- Carries one wheel outside a carriage frame and, inside the frame, the eye of a toggle that loads it.
- Datum: outer edge of the frame.
- Frame: 12 mm hole running 63 mm inward to an open window. A toggle with a 12 mm dry bush sits in a slot centred 45 mm in.
- Wheel: 15 mm wide on a 12 mm dry bush, with a 0.5 mm washer and 0.2 mm of play on each side. The stack ends 16.4 mm outside the datum.
- A fixed wall stands 23 mm outside the datum; the carriage can shift 1 mm toward it.
- Wheel load: 5.8 kN, centred 8.2 mm outside the datum.
- Must come out for service from the outside, once the carriage is lifted out of the valve body.
- High vacuum, 150 °C, dry.
- 240 a year.

The wheel overhangs, so bending at the frame's edge rules: 5,800 × 8.2 = 47.6 N·m on 168 mm³ gives 283 MPa. That is too much for soft stainless and easy for hardened 17-4PH, whose ground surface also suits the dry bushes.

It is a headed pin, turned, hardened and ground to 11.96 mm, which leaves 0.04 mm of play. The head is 18 mm across and only 2.5 thick. It holds the wheel's washer and ends 18.9 mm out, clear of the wall even when the carriage shifts.

The inner end comes out in the window, where a DIN 471 circlip holds it in a groove of 11.5 mm. From head to groove is 79.6 mm: 16.4 outside, 63 in the frame and 0.2 of end play. The pin is 84.4 mm long and cannot be drawn past the wall, so the carriage is lifted out first. With the clip off, the pin then draws outward. A 0.3 mm chamfer starts it into the bushes.

CAD program (FreeCAD, mm):

```python
"""Axle. z = 0 is the underside of its head, 16.4 mm outside the frame's edge; +z runs inward."""

import FreeCAD as App
import Part
from FreeCAD import Vector

PLAY, END_PLAY = 0.04, 0.2  # of a shaft in its bush; at each side of a wheel
PIN_D = 12
PIN_HEAD_D = 18
PIN_HEAD_T = 2.5
PIN_TIP = 1.2
CLIP_D, CLIP_W = 11.5, 1.1  # groove for DIN 471 12 x 1
WASHER_T = 0.5
SIDE = WASHER_T + END_PLAY
PIN_END = 0.3
BACK_W = 400
WINDOW_W = 274
WHEEL_T = 15
WHEEL_X = BACK_W / 2 + SIDE
AXLE_GRIP = WHEEL_X + WHEEL_T + SIDE + END_PLAY - WINDOW_W / 2


def ring(outer, inner, z, height):
    """A ring about the z axis, from z upward."""
    base = Vector(0, 0, z)
    return Part.makeCylinder(outer / 2, height, base).cut(Part.makeCylinder(inner / 2, height, base))


grip = AXLE_GRIP
length = grip + CLIP_W + PIN_TIP

head = Part.makeCylinder(PIN_HEAD_D / 2, PIN_HEAD_T, Vector(0, 0, -PIN_HEAD_T))
shaft = Part.makeCylinder((PIN_D - PLAY) / 2, length)
end_edges = [e for e in shaft.Edges if e.CenterOfMass.z > length - 0.01]
shaft = shaft.makeChamfer(PIN_END, end_edges)
pin = head.fuse(shaft).removeSplitter()
pin = pin.cut(ring(PIN_HEAD_D, CLIP_D, grip, CLIP_W))

result = pin
Part.show(result)
```
